A folding quadcopter's lower shell carries all else; 50,000 a year. In mm from the middle of its hinges (x left, y aft, z up from the ground), the upper half meets it at z 45 with 1.7 screws at (±25, −70.5) and (±38.1, ±44.4), a deck screws on at z 54.2 at (±22.5, −23.5) and (±23.5, 39.5), and arms bored 5.1 turn at (±53, ±63) between z 45.2 and 53.4, each clicking under a cam's 15 N at both ends of its swing, 127° (front) or 133.5° (rear). A battery 35.8 wide slides in from aft on z 27.2; a finished gimbal enters from ahead and hangs at (±17, −70) and (±17, −51) on soft mounts with 5.2 necks; the belly takes an 8 square camera at (0, −35.5), a 5 mm button at (13.5, −35.5), and a video module at z 34.5 whose card enters from the right.

So many seats in one piece call for injection moulding, in ABS with 1.2 mm walls and 1.5° of draft, pulled downward from the seam. Only the card's slot needs a slide.

Each hinge is a 5 mm post on a 9.8 mm round track. The post ends at z 53.45, so a 2 mm washer-head screw can bottom on it and leave the arm 0.05 mm of play. The track has two pairs of notches with 45° flanks; the open pair lies 6.5° past the arm's stop, so the cam keeps pressing the arm on it. The ears meet the body in a 0.5 mm radius, since a sharp corner there would crack.

In the belly, two ribs 1 mm wide carry the battery, and short stops at its front take a hand's push off the plug. The gimbal's panel has four 5.2 mm holes and a slot 18.6 mm wide, open to the front, through which the built gimbal slides in. The button lies in a dish, out of a carrying hand's way.

CAD program (build123d, mm):

```python
"""Lower shell."""

from functools import cache
from math import cos, radians, sin, tan
from build123d import *

def both(*points):
    """The points, each with its mirror image on the right side."""
    return [(side * p[0], *p[1:]) for p in points for side in SIDES]


def polar(radius, angle, about=(0, 0)):
    return (about[0] + radius * cos(radians(angle)), about[1] + radius * sin(radians(angle)))


CUT = Mode.SUBTRACT
SIDES = (1, -1)  # left, right
WALL = 1.2
THIN = 1.0  # walls of the small mouldings
DRAFT, LEAD_IN = 1.5, 0.3
SHUT_OFF = 3  # edges along which a mould's halves shut on each other lean so much
COVE, ROOT = WALL / 2, WALL / 4  # radii between walls, and at the roots of ribs and bosses
SHELL_PILOT = 1.35
SHELL_CLEAR = 1.9
SHELL_HEAD = 3.7
SMALL_PILOT = 1.1
SHELL_BOSS, SMALL_BOSS = 3.9, 3.3
SEAM = 45
BELLY, BELLY_FRONT, BELLY_ROUND, CHEEK_LOW = 25.5, -43, 1.8, 31
NOSE, NOSE_CORNER, CHEEK, FLANK = (0, -93.8), (18.5, -90.8), (30, -75.5), (32.5, -52)
SHOULDER, WAIST, HIP, TAIL_CORNER, TAIL = (33.2, -27.5), (25.8, -17.5), (23.8, 15), (21, 56), (0, 58)
CORNER = 2.6
NOSE_BACK = -74.4
NOSE_SCREWS = both((25, -70.5))
HINGE_X, HINGE_Y, EAR_SWEEP = 53, 63, 36
EAR_R = 9.9
EAR_LENGTH = 48
EAR_BOTTOM = 42.2
EAR_DROOP = 6.5
EAR_ROOT, PAST_SEAM = 0.5, 2  # the radius between ear and flank, drawn on past the seam; a sharp corner would crack
ENDS = FRONT, REAR = -1, 1
CORNERS = [(end, side) for end in ENDS for side in SIDES]
HINGES = [(side * HINGE_X, end * HINGE_Y) for end, side in CORNERS]
FOLDED = {FRONT: 1, REAR: 7.5}  # how far a folded arm points inboard
FOLD = {end: 90 + EAR_SWEEP + FOLDED[end] for end in ENDS}
EAR_SCREW = (23, -6.3)  # along and across each ear, where a screw ties the shells
EAR_SCREWS = [(side * (HINGE_X - x), end * (HINGE_Y - y)) for x, y in [polar(EAR_SCREW[0], EAR_SWEEP, polar(EAR_SCREW[1], EAR_SWEEP - 90))] for end, side in CORNERS]
POST_D, POST_TOP, TRACK_D, TRACK_TOP = 5, 53.45, 9.8, 46
HINGE_PILOT = 1.6
LOBE_TURN = 45  # the cam's lobes lie along its diagonal
LOBE_TIP, LOBE_HEIGHT, NOTCH_DEPTH, NOTCH_RELIEF = 0.6, 0.8, 0.6, 0.15  # detent that seats on flanks of 45 degrees
NOTCH_PAST = 6.5  # the open notch lies past the stop by more than the hinge's play, so that the cam presses the arm on it
TUNNEL_HALF, TUNNEL_FLOOR, TUNNEL_TOP, TUNNEL_FRONT = 18.2, 27.2, 54.2, -25.5
RAILS, GUIDES, PACK_STOPS = both((10, 15)), (-15, 10, 35), (-15, -12, 12, 15)
DECK_SCREWS = both((22.5, -23.5), (23.5, 39.5))
BAY = [(28.2, -79), (30.6, BELLY_FRONT)]
BELLY_ROW = -35.5
FLOW_AT, FLOW_SIZE, FLOW_LENS = (0, BELLY_ROW), 8, 5
BUTTON_AT = (13.5, BELLY_ROW)
BUTTON_D = 5
BUTTON_DISH, BUTTON_Z = 9, BELLY + 1.1  # the button lies 0.5 deep in a dish, out of a carrying hand's way
SWITCH_Z, SWITCH_SCREWS = BUTTON_Z + 5, [(BUTTON_AT[0] + dx, BELLY_ROW) for dx in (-5.3, 5.3)]
VIDEO_Y = -34.6
VIDEO_Z = 34.5
VIDEO_X = (-31, 24.8)
VIDEO_SCREWS = [(23.1, VIDEO_Y), (-13.5, VIDEO_Y)]
CARD_SLOT, CARD_MOUTH, CARD_Z = (11.6, 1.3), (15, 4), VIDEO_Z + 1.55  # in the right flank, for a microSD card of 11 x 15 x 1
VENTS = [(-18 - 2.8 * k, BELLY_ROW) for k in range(4)]
GIMBAL_GATE = (9.3, -48)  # half width and end of the slot, open to the front, by which the built gimbal goes in
ISOLATORS = both((17, -70), (17, -51))
ISOLATOR_NECK = 5.2
PACK_SEAM = 50.2
PACK_LID = 1.0
PACK_RAIL = 12


def oblong(x0, x1, y0, y1, radius=0.0):
    with BuildSketch() as sketch:
        with Locations(((x0 + x1) / 2, (y0 + y1) / 2)):
            if radius:
                RectangleRounded(abs(x1 - x0), abs(y1 - y0), radius)
            else:
                Rectangle(abs(x1 - x0), abs(y1 - y0))
    return sketch.sketch


def centred(width, length, radius=0.0, at=(0, 0)):
    return oblong(at[0] - width / 2, at[0] + width / 2, at[1] - length / 2, at[1] + length / 2, radius)


def outline(points, radius=0.0):
    with BuildSketch() as sketch:
        with BuildLine():
            Polyline(*points, close=True)
        make_face()
        if radius:
            fillet(sketch.vertices(), radius)
    return sketch.sketch


def pad(sketch, start, end, draft=0.0, mode=Mode.ADD, plane=Plane.XY):
    """Extrudes a sketch from one level over the plane to another; it narrows on the way by the draft."""
    face, way = (plane.offset(start) * sketch).face(), plane.z_dir * (end - start)
    solid = Solid.extrude(face, way)
    if draft:
        walls = [f for f in solid.faces() if abs(f.normal_at().dot(plane.z_dir)) < 0.5]
        solid = solid.draft(walls, Plane(face.center(), z_dir=way), draft)
    add(solid, mode=mode)


def post(places, d, start, end, draft=0.0, mode=Mode.ADD, plane=Plane.XY):
    """Round bosses or holes, d across at the start."""
    way, length = plane.z_dir * (1 if end > start else -1), abs(end - start)
    with Locations(*[Plane(plane.from_local_coords((*p[:2], start)), x_dir=plane.x_dir, z_dir=way) for p in places]):
        stand = (Align.CENTER, Align.CENTER, Align.MIN)
        if draft:
            Cone(d / 2, d / 2 - length * tan(radians(draft)), length, align=stand, mode=mode)
        else:
            Cylinder(d / 2, length, align=stand, mode=mode)


def lead_in(places, d, level, way, plane=Plane.XY):
    """Chamfers the mouth of a bore that runs from a level up (1) or down (-1)."""
    post(places, d + 2 * LEAD_IN, level, level + way * (LEAD_IN + 0.1), 45, CUT, plane)


def blend(sketch, level, other, other_level, mode=Mode.ADD, plane=Plane.XY):
    """A ruled loft between two sketches at two levels."""
    return loft([(plane.offset(level) * sketch).face(), (plane.offset(other_level) * other).face()], ruled=True, mode=mode)


def sharp_edges(part, inside=True):
    """The sharp inside corners of a part, or its sharp outside edges."""
    sides = {}
    for face in part.faces():
        for edge in face.edges():
            sides.setdefault(edge, []).append((face.normal_at(edge @ 0.5), edge % 0.5))
    pairs = [(edge, *both_sides) for edge, both_sides in sides.items() if len(both_sides) == 2]
    return ShapeList(edge for edge, (a, along), (b, _) in pairs if a.get_angle(b) > 40 and (a.cross(along).dot(b) > 0) == inside)


ALONG_Y = Plane(origin=(0, 0, 0), x_dir=(1, 0, 0), z_dir=(0, -1, 0))  # sketch in (x, z); levels count forward


def mirrored(p):
    return (-p[0], p[1])


def inward(points, inset):
    """The points of one side of an outline, from the middle of the nose to the middle of the tail, moved in."""
    run = [Vector(p) for p in (mirrored(points[1]), *points, mirrored(points[-2]))]
    normals = [(b - a).normalized().rotate(Axis.Z, 90) for a, b in zip(run, run[1:])]
    return [tuple(p + (m + n) * (inset / (1 + m.dot(n))))[:2] for p, m, n in zip(run[1:], normals, normals[1:])]


@cache
def plan(inset=0.0, ahead=True, behind=True):
    """The fuselage seen from above, at the seam. Without one of its two halves it runs on wide there."""
    nose, corner, cheek, flank, shoulder, waist, hip, rump, tail = inward([NOSE, NOSE_CORNER, CHEEK, FLANK, SHOULDER, WAIST, HIP, TAIL_CORNER, TAIL], inset)
    wide = (2 * shoulder[0] - waist[0], 2 * shoulder[1] - waist[1])
    first, last = corner if ahead else (wide[0], -110), rump if behind else (wide[0], 70)
    with BuildSketch() as sketch:
        with BuildLine():
            for side in (tuple, mirrored):
                if ahead:
                    Line(side(corner), side(cheek))
                    ThreePointArc(side(cheek), side(flank), side(shoulder))
                else:
                    Line(side(first), side(wide))
                if behind:
                    Line(side(shoulder if ahead else wide), side(waist))
                    ThreePointArc(side(waist), side(hip), side(rump))
                else:
                    Line(side(shoulder), side(last))
            for end, middle, shaped in ((first, nose, ahead), (last, tail, behind)):
                ThreePointArc(mirrored(end), middle, end) if shaped else Line(mirrored(end), end)
        make_face()
        in_waist = lambda v: abs(v.Y - waist[1]) < 0.01
        corners = [v for v in sketch.vertices() if behind or v.Y < flank[1]]
        fillet([v for v in corners if not in_waist(v)], CORNER - inset)
        if behind:
            fillet(sketch.vertices().filter_by(in_waist), CORNER + inset)
    return sketch.sketch


def at_ears(feature, *args):
    """A feature drawn in an ear's own axes (x toward the fuselage), at all four corners."""
    shapes = []
    for end in ENDS:
        shape = feature(end, *args).moved(Location((HINGE_X, -HINGE_Y, 0), (0, 0, 180 - EAR_SWEEP)))
        shape = shape.mirror(Plane.XZ) if end == REAR else shape
        shapes += [shape, shape.mirror(Plane.YZ)]
    return shapes


def ear_plan(inset=0.0):
    r = EAR_R - inset
    with BuildSketch() as sketch:
        with BuildLine():
            Polyline((0, r), (EAR_LENGTH + inset, r), (EAR_LENGTH + inset, -r), (0, -r))
            ThreePointArc((0, r), (-r, 0), (0, -r))
        make_face()
    return sketch.sketch


def ear(skin, rise, wall):
    """An ear from the seam to its skin, which curves away toward the fuselage; with a wall, the room in it."""
    up = 1 if skin > SEAM else -1
    level, far = skin - up * wall, EAR_LENGTH + 3
    with BuildPart() as part:
        with BuildSketch(Plane.XZ):
            with BuildLine():
                Bezier((2, level), (26 if up > 0 else 8, level), (far, level + rise))
                Polyline((far, level + rise), (far, SEAM - up * 5), (-12, SEAM - up * 5), (-12, level), (2, level))
            make_face()
        extrude(amount=12, both=True)
        pad(ear_plan(wall), SEAM - up * bool(wall), SEAM + up * 20, 1, Mode.INTERSECT)
        fillet([e for e in part.edges() if up * (e.center().Z - level) > -0.1 and e.bounding_box().size.X > 1], COVE if wall else 0.9)
    return part.part


def lower_ear(end, wall=0.0):
    return ear(EAR_BOTTOM, -EAR_DROOP, wall)


def lobe(length, tip, height):
    """A detent ridge along x, its tip down on z = 0."""
    with BuildPart() as part:
        pad(outline([(-tip / 2, 0), (tip / 2, 0), (tip / 2 + height, height), (-tip / 2 - height, height)]), -length / 2, length / 2, plane=Plane.YZ)
    return part.part


def tail_opening(upper):
    """The battery's way through either shell. Above, it steps in to the lid's rails."""
    half, rails = TUNNEL_HALF + 0.9, PACK_RAIL + 1.4
    with BuildPart() as part:
        pad(oblong(-half, half, 50, 62), SEAM, PACK_SEAM + PACK_LID + 0.3 if upper else TUNNEL_FLOOR - 0.1, SHUT_OFF)
        if upper:
            pad(oblong(-rails, rails, 50.5, 61.5), SEAM, TUNNEL_TOP, SHUT_OFF)
    return part.part


def card_opening():
    """The card's slot, flared for a fingertip."""
    slot, mouth = (centred(*size, size[1] / 3, (VIDEO_Y, CARD_Z)) for size in (CARD_SLOT, CARD_MOUTH))
    with BuildPart() as part:
        pad(slot, VIDEO_X[0], 0.9 - SHOULDER[0], plane=Plane.YZ)
        blend(slot, 0.9 - SHOULDER[0], mouth, -SHOULDER[0], plane=Plane.YZ)
    return part.part


def heading(end, side):
    return -end * (90 + side * FOLDED[end])


def hand(end, side):
    """1 where the arm opens and its rotor turns anticlockwise, seen from above."""
    return end * side


floor = BELLY + WALL
with BuildPart() as ears:
    add(at_ears(lower_ear))
    pad(plan(0.8), BELLY, SEAM + 1, mode=CUT)
with BuildPart() as trays:
    add(at_ears(lower_ear, WALL))
    pad(plan(-0.4), BELLY + 4, SEAM + 2, 1, CUT)
    post(DECK_SCREWS[2:], SHELL_BOSS + 0.5, BELLY + 4, TUNNEL_TOP, 0.6, CUT)
    post(EAR_SCREWS, SHELL_HEAD + 2 * WALL + 0.3, EAR_BOTTOM - EAR_DROOP, SEAM, 1, CUT)
with BuildPart() as room:
    pad(plan(WALL) & oblong(-40, 40, BELLY_FRONT + WALL, 70), SEAM, floor, DRAFT)
    fillet([e for e in sharp_edges(room, False) if e.center().Z < SEAM - 1], COVE)
    for side in SIDES:
        for y in GUIDES:
            pad(oblong(side * (TUNNEL_HALF - 0.1), side * 30, y - 0.6, y + 0.6), BELLY, SEAM - 4, 0.6, CUT)
with BuildPart() as shell:
    pad(plan(-PAST_SEAM * tan(radians(DRAFT))), SEAM + PAST_SEAM, BELLY, DRAFT)
    fillet(shell.edges().group_by(Axis.Z)[0], BELLY_ROUND)
    split(bisect_by=ALONG_Y.offset(-NOSE_BACK), keep=Keep.BOTTOM)
    # The gimbal's bay between two cheeks
    pad(outline([*BAY, *map(mirrored, BAY[::-1])]), BELLY - 1, SEAM - WALL, 1, CUT)
    fillet(sharp_edges(shell), COVE)
    pad(outline([(NOSE_BACK - 1, SEAM - WALL - 0.1), (BELLY_FRONT - 0.6, CHEEK_LOW), (BELLY_FRONT - 0.4, BELLY - 1), (NOSE_BACK - 1, BELLY - 1)]), -40, 40, mode=CUT, plane=Plane.YZ)
    add(ears.part)
    fillet([e for e in sharp_edges(shell) if EAR_BOTTOM - EAR_DROOP < e.center().Z < SEAM - 0.1], EAR_ROOT)
    split(bisect_by=Plane.XY.offset(SEAM), keep=Keep.BOTTOM)
    add([room.part, trays.part, tail_opening(False), card_opening()], mode=CUT)
    # Detent tracks, notched for the open and the folded arm, and the hinge posts on them
    post(HINGES, TRACK_D, EAR_BOTTOM + WALL / 2, TRACK_TOP, 1)
    fillet(shell.edges(Select.NEW), ROOT)
    notch, root = lobe(TRACK_D + 1, LOBE_TIP - 2 * NOTCH_RELIEF, LOBE_HEIGHT + NOTCH_RELIEF), TRACK_TOP - NOTCH_DEPTH - NOTCH_RELIEF
    add([Location((*at, root), (0, 0, heading(*corner) + LOBE_TURN + turn)) * notch for at, corner in zip(HINGES, CORNERS) for turn in (0, hand(*corner) * (FOLD[corner[0]] + NOTCH_PAST))], mode=CUT)
    post(HINGES, POST_D, root - 0.1, POST_TOP - LEAD_IN, 0.55)
    post(HINGES, POST_D - 0.15, POST_TOP - LEAD_IN, POST_TOP, 45)
    post(HINGES, HINGE_PILOT + 0.05, POST_TOP, TRACK_TOP + 0.6, 0.7, CUT)
    post(HINGES, POST_D - 2 * THIN, EAR_BOTTOM - 1, root - 0.5, 1, CUT)
    post(EAR_SCREWS, SHELL_HEAD + 0.2, EAR_BOTTOM - EAR_DROOP, SEAM - WALL, 0.6, CUT)
    post(NOSE_SCREWS + EAR_SCREWS, SHELL_CLEAR, SEAM - 2, SEAM + 0.5, mode=CUT)
    # Battery rails, the stops that take a hand's push off its plug, and posts
    for x in PACK_STOPS:
        pad(oblong(x - 0.5, x + 0.5, TUNNEL_FRONT + 0.15, TUNNEL_FRONT - 4), floor - 0.3, TUNNEL_FLOOR + 3)
    for x, y in RAILS:
        pad(centred(1, 80, at=(x, y)), floor - 0.3, TUNNEL_FLOOR)
    post(DECK_SCREWS[:2], SHELL_BOSS + 0.4, floor - 0.3, TUNNEL_TOP, 0.6)
    fillet(shell.edges(Select.NEW), ROOT)
    post(DECK_SCREWS[2:], SHELL_BOSS + 0.2, SEAM - 0.5, TUNNEL_TOP, 0.6)
    post(DECK_SCREWS, SHELL_PILOT + 0.05, TUNNEL_TOP, TUNNEL_TOP - 7, 0.7, CUT)
    post([BUTTON_AT], BUTTON_DISH + 1.6, floor - 0.3, BUTTON_Z + WALL, 25)
    for screws, top in ((SWITCH_SCREWS, SWITCH_Z), (VIDEO_SCREWS, VIDEO_Z)):
        post(screws, SMALL_BOSS, floor - 0.3, top, 0.8)
        post(screws, SMALL_PILOT, top, top - 3.8, mode=CUT)
    # Downward camera, button, vents and the gimbal's mounting
    pad(centred(FLOW_SIZE + 2.2, FLOW_SIZE + 2.2, 1, FLOW_AT), floor - 0.3, floor + 2)
    pad(centred(FLOW_SIZE + 0.2, FLOW_SIZE + 0.2, at=FLOW_AT), floor, floor + 3, mode=CUT)
    post([FLOW_AT], FLOW_LENS + 0.2, BELLY - 1, floor, mode=CUT)
    post([BUTTON_AT], BUTTON_DISH, BELLY, BUTTON_Z, 50, CUT)
    post([BUTTON_AT], BUTTON_D + 0.3, BELLY, BUTTON_Z + WALL, mode=CUT)
    with BuildSketch(Plane.XY.offset(BELLY)):
        with Locations(*VENTS):
            SlotOverall(8, 1.4, rotation=90)
    extrude(amount=WALL, mode=CUT)
    pad(oblong(-GIMBAL_GATE[0], GIMBAL_GATE[0], NOSE[1], GIMBAL_GATE[1], 1.5), SEAM - 2, SEAM, mode=CUT)
    post(ISOLATORS, ISOLATOR_NECK, SEAM - 2, SEAM, mode=CUT)
    lead_in(ISOLATORS, ISOLATOR_NECK, SEAM - WALL, 1)

result = shell.part
```
